- Closes a drone's tail from above and holds a silicone antenna holder.
- Datum: rotor centre, tail +y, z = 0 on the guard's top, mm.
- Deck: 2.5 thick above z = 0, its end 21.6 wide at y 62.3 and 23.2 at y 59.2. A notch 9 wide, from y 57.1 to the end, lets the antenna leads up.
- Two M2 x 8 screws at (±8.5, 59.4) pass cover and deck into 4 deep inserts below z = 0.
- Guard: the tail's top is 28 wide at y 62.2, 30.8 at y 66.2 and 24 at y 71. A rack below, its panel's top edge at z -0.1 from y 69.6 to 70.8, must be kept from rising.
- Antenna holder: crossbar 21.4 long at y 68 to 69.5, 1.9 high; two tangs, 2.2 wide and up to z 4.2, at x = ±8, run back to eyes centred at y 79, z 5.7. The eyes' flat fronts slope from (y 73.1, z 6.2) to (76.8, 1.3).
- An antenna stem and a lead, 4 x 3 together, leave upward at y 66.
- A USB plug enters below, within x ±8.
- 5,000 a year.

The two screws already pass through the deck's tail, so the cover uses them and needs no fastening of its own. Its underside is stepped over the deck and rests on the guard, where it also shuts in the rack. The heads sit 1.2 mm deep, on a floor at z = 4.2, which puts 8 − 4.2 = 3.8 mm of thread in the inserts.

A hollow 2 mm high takes the holder's crossbar with 0.1 mm to spare. Two horns reach back, slotted from below for the tangs, and their ends back up the eyes' flat fronts. The rack's top edge lies under the tangs. The soft holder is thus trapped without glue.

A hump in the middle gives the leads room to turn upward and leave by a 4.4 x 3.4 mm slot. Within x = ±8 nothing hangs below z = 0, so the USB plug has room.

PA6 is tough enough for the knocks that the eyes pass on, and one mould forms all of this.

CAD program (FreeCAD, mm):

```python
"""Tail cover. The origin lies midway between the four rotors, 33 below the guard's top: z = 33 here is the brief's z = 0."""

import math
import FreeCAD as App
import Part
from FreeCAD import Vector

WHEELBASE = 115
MOTOR = WHEELBASE / 2 * math.cos(math.radians(45))  # x and y of each rotor axis
DECK_Z = 33
PLATE_T = 2.5
TOP_Z = DECK_Z + PLATE_T
DRAFT = 0.75
M2_CLEAR = 2.2
HEAD_SEAT = 4
TAIL_SCREW = (8.5, 59.4)
TAIL_Y, TAIL_X = 71, 12
PLATE_TAIL_Y, FORK_X = 62.3, 10.8
PLATE_PLAN = [(0, PLATE_TAIL_Y), (10.8, PLATE_TAIL_Y), (11.6, 59.2), (38.5, 43.2), (MOTOR, MOTOR), (14, 14), (14, -14), (MOTOR, -MOTOR), (42.6, -42.6), (19.9, -65.3), (18.9, -75.3), (16.3, -77.8), (FORK_X, -77.8), (FORK_X, -54.7), (0, -54.7)]
COVER_Z, COVER_SEAT = 38.4, 1.2
COVER_PLAN = [(9.3, 54.8), (13.8, 62.2), (15.5, 66.2), (TAIL_X + 0.1, TAIL_Y), (10.6, 73.2), (10.5, 78)]
COVER_SIDE = [(55.2, DECK_Z), (57.3, COVER_Z), (61.7, COVER_Z), (66, 36.5), (TAIL_Y - 0.1, 36.2), (TAIL_Y, DECK_Z)]
COVER_ROOM = [(11.2, 63.6), (13.4, 66.2), (11.2, 69.6)]
COVER_SEAM = [(13.2, 62.5), (14.6, 61.6), (14.9, 62.5)]  # the groove down each side
HUMP_SIDE = [(58.4, 36), (58.4, COVER_Z), (62.2, 42.4), (63.2, 42.4), (66, 39.6), (66.1, 36)]
HUMP_FRONT = [(5.8, 36), (5.8, COVER_Z), (3.8, COVER_Z, 1), (3.5, 43)]
HUMP_BACK = [(4.4, 63.1), (4.4, 67)]  # its wider rear part, in plan
HUMP_ROOM = [(DECK_Z - 1, 3.3, 59.6, 65.4), (37.6, 3.1, 59.8, 65), (40.4, 2.4, 62.6, 64)]
AERIAL_SLOT = (66, 4.4, 3.4)  # y, length, width: the video antenna's stem and the receiver's lead
EYE_X = 8
EYE = (79, 38.7)
HORN_END = [(73.1, 39.2), (76.8, 34.3)]
HORN_UNDER = [HORN_END[1], (73.4, 31.2), (TAIL_Y + 0.1, 31.2), (TAIL_Y + 0.1, DECK_Z)]
HORN_SIDE = [(61.7, DECK_Z), (61.7, COVER_Z - 0.1), (64, 39.2), (67.6, 39.8), HORN_END[0], *HORN_UNDER]
HORN_FRONT = [(5.4, 31), (16, 31), (16, 36), (11.4, 37.3), (8.9, 39.9), (6.3, 39.9), (5.6, 38.7)]
HORN_FLUTE = ((11.1, 67.7, 39.3), 1.5, 3.6)  # middle, radius and length of the flute in each horn's outer facet
TANG_W, TANG_Z, YOKE = 2.2, 37.2, (68, 69.5, 34.9)


def both(*places):
    """Places on the left side, each followed by its twin on the right."""
    return [(side * x, y) for x, y in places for side in (1, -1)]


def whole(half):
    """The corners of an outline that is symmetric about x = 0."""
    return [*half, *((-p[0], *p[1:]) for p in reversed(half))]


def prism(corners, axis, start, length):
    """An outline square to the axis "x", "y" or "z", extruded along it from start."""
    if axis == "x":
        points = [Vector(start, c[0], c[1]) for c in corners]
        direction = Vector(length, 0, 0)
    elif axis == "y":
        points = [Vector(c[0], start, c[1]) for c in corners]
        direction = Vector(0, length, 0)
    else:
        points = [Vector(c[0], c[1], start) for c in corners]
        direction = Vector(0, 0, length)
    return Part.Face(Part.makePolygon(points + points[:1])).extrude(direction)


def inset(corners, z, distance):
    """A counterclockwise outline moved inward, with arcs around its inner corners."""
    points = [Vector(x, y, z) for x, y in reversed(corners)]
    ends, arcs = [], []
    for before, corner, after in zip(points[-1:] + points[:-1], points, points[1:] + points[:1]):
        d1 = (corner - before).normalize()
        d2 = (after - corner).normalize()
        n1 = Vector(d1.y, -d1.x, 0)
        n2 = Vector(d2.y, -d2.x, 0)
        if distance > 0 and n1.cross(n2).z > 1e-9:
            circle = Part.Circle(corner, Vector(0, 0, 1), distance)
            arcs.append(Part.ArcOfCircle(circle, math.atan2(n1.y, n1.x), math.atan2(n2.y, n2.x)).toShape())
            ends.append((corner + n1 * distance, corner + n2 * distance))
        else:
            point = corner + (n1 + n2) * (distance / (1 + n1.dot(n2)))
            arcs.append(None)
            ends.append((point, point))
    edges = []
    for i, arc in enumerate(arcs):
        if arc:
            edges.append(arc)
        edges.append(Part.LineSegment(ends[i][1], ends[(i + 1) % len(ends)][0]).toShape())
    return Part.Wire(edges)


def tapered(corners, z, heights, taper):
    """The part between two heights of a drafted block whose full outline lies at z."""
    slope = math.tan(math.radians(taper))
    return Part.makeLoft([inset(corners, z + h, h * slope) for h in heights], True, True)


def horn():
    """The arm of the tail cover that holds one antenna eye."""
    arm = prism(HORN_SIDE, "x", 0, 20).common(prism(HORN_FRONT, "y", 0, 80))
    middle, radius, length = HORN_FLUTE
    middle = Vector(*middle)
    half, k = length / 2, radius * math.sqrt(0.5)
    low, high = middle + Vector(0, -half - radius, 0), middle + Vector(0, half + radius, 0)
    low_side, high_side = middle + Vector(radius, -half, 0), middle + Vector(radius, half, 0)
    profile = Part.Wire([
        Part.Arc(low, middle + Vector(k, -half - k, 0), low_side).toShape(),
        Part.LineSegment(low_side, high_side).toShape(),
        Part.Arc(high_side, middle + Vector(k, half + k, 0), high).toShape(),
        Part.LineSegment(high, low).toShape(),
    ])
    return arm.cut(Part.Face(profile).revolve(middle, Vector(0, 1, 0), 360))


def hump():
    """Covers the antenna leads: a wedge blended into the cover's top, with a wider rear part."""
    start = HUMP_SIDE[0][0]
    front = prism(whole(HUMP_FRONT), "y", start, HUMP_BACK[0][1] + 0.3 - start)
    x, z, radius = HUMP_FRONT[2]
    roots = [e for e in front.Edges
             if abs(abs(e.CenterOfMass.x) - x) < 1e-4 and abs(e.CenterOfMass.z - z) < 1e-4]
    front = front.makeFillet(radius, roots)
    back = tapered(whole(HUMP_BACK), HUMP_SIDE[0][1], (0, 7), 2)
    return front.fuse(back).removeSplitter().common(prism(HUMP_SIDE, "x", -8, 16))


def cover_room():
    """What the tail cover's underside opens: the step over the plate, its hollow, the channels for the antenna holder, and room for a USB plug."""
    (end_x, end_y), (root_x, root_y) = PLATE_PLAN[1:3]
    step = [(25, 50), (25, root_y + 0.3), (root_x + 0.2, root_y + 0.3), (end_x + 0.2, end_y + 0.2)]
    parts = [
        prism(whole(step), "z", DECK_Z - 1, PLATE_T + 1),
        tapered(whole(COVER_ROOM), DECK_Z - 1, (0, YOKE[2] - DECK_Z + 1.1), DRAFT),
        Part.makeLoft([inset(whole([(x, y0), (x, y1)]), z, 0) for z, x, y0, y1 in HUMP_ROOM], True, True),
    ]
    tang = whole([(TANG_W / 2 + 0.2, 30), (TANG_W / 2 + 0.05, TANG_Z + 0.1)])
    for x in (EYE_X, -EYE_X):
        parts.append(prism([(x + u, v) for u, v in tang], "y", 65.5, 12))
    parts.append(prism(whole([(EYE_X, TAIL_Y - 1), (EYE_X, EYE[0])]), "z", DECK_Z, -3))
    return parts[0].multiFuse(parts[1:]).removeSplitter()


def slot(z, radius):
    """The outline of the aerial slot at one height."""
    y, length, width = AERIAL_SLOT
    y0, y1 = y - (length - width) / 2, y + (length - width) / 2
    a, b = Vector(radius, y0, z), Vector(radius, y1, z)
    c, d = Vector(-radius, y1, z), Vector(-radius, y0, z)
    return Part.Wire([
        Part.LineSegment(a, b).toShape(),
        Part.Arc(b, Vector(0, y1 + radius, z), c).toShape(),
        Part.LineSegment(c, d).toShape(),
        Part.Arc(d, Vector(0, y0 - radius, z), a).toShape(),
    ])


def cover_holes():
    parts = []
    for x, y in both(TAIL_SCREW):
        parts.append(Part.makeCylinder(M2_CLEAR / 2, 3, Vector(x, y, TOP_Z)))
        parts.append(Part.makeCylinder(HEAD_SEAT / 2, 3, Vector(x, y, COVER_Z - COVER_SEAT)))
    radius = AERIAL_SLOT[2] / 2
    wider = radius + 9 * math.tan(math.radians(DRAFT))
    parts.append(Part.makeLoft([slot(YOKE[2], radius), slot(YOKE[2] + 9, wider)], True, True))
    return parts[0].multiFuse(parts[1:]).removeSplitter()


left = horn()
cover = prism(COVER_SIDE, "x", -20, 40)
cover = cover.multiFuse([left, left.mirror(Vector(0, 0, 0), Vector(1, 0, 0))]).removeSplitter()
# starts just under the horns, where the arcs at the inner corners already have a size
cover = cover.common(tapered(whole(COVER_PLAN), DECK_Z - 2, (0.1, 9), 2 * DRAFT))
cover = cover.fuse(hump()).removeSplitter()
seam = tapered(COVER_SEAM, DECK_Z, (0, 7), -2 * DRAFT)
cover = cover.cut(seam).cut(seam.mirror(Vector(0, 0, 0), Vector(1, 0, 0)))
cover = cover.cut(cover_room())
cover = cover.cut(cover_holes())

result = cover.removeSplitter()
Part.show(result)
```
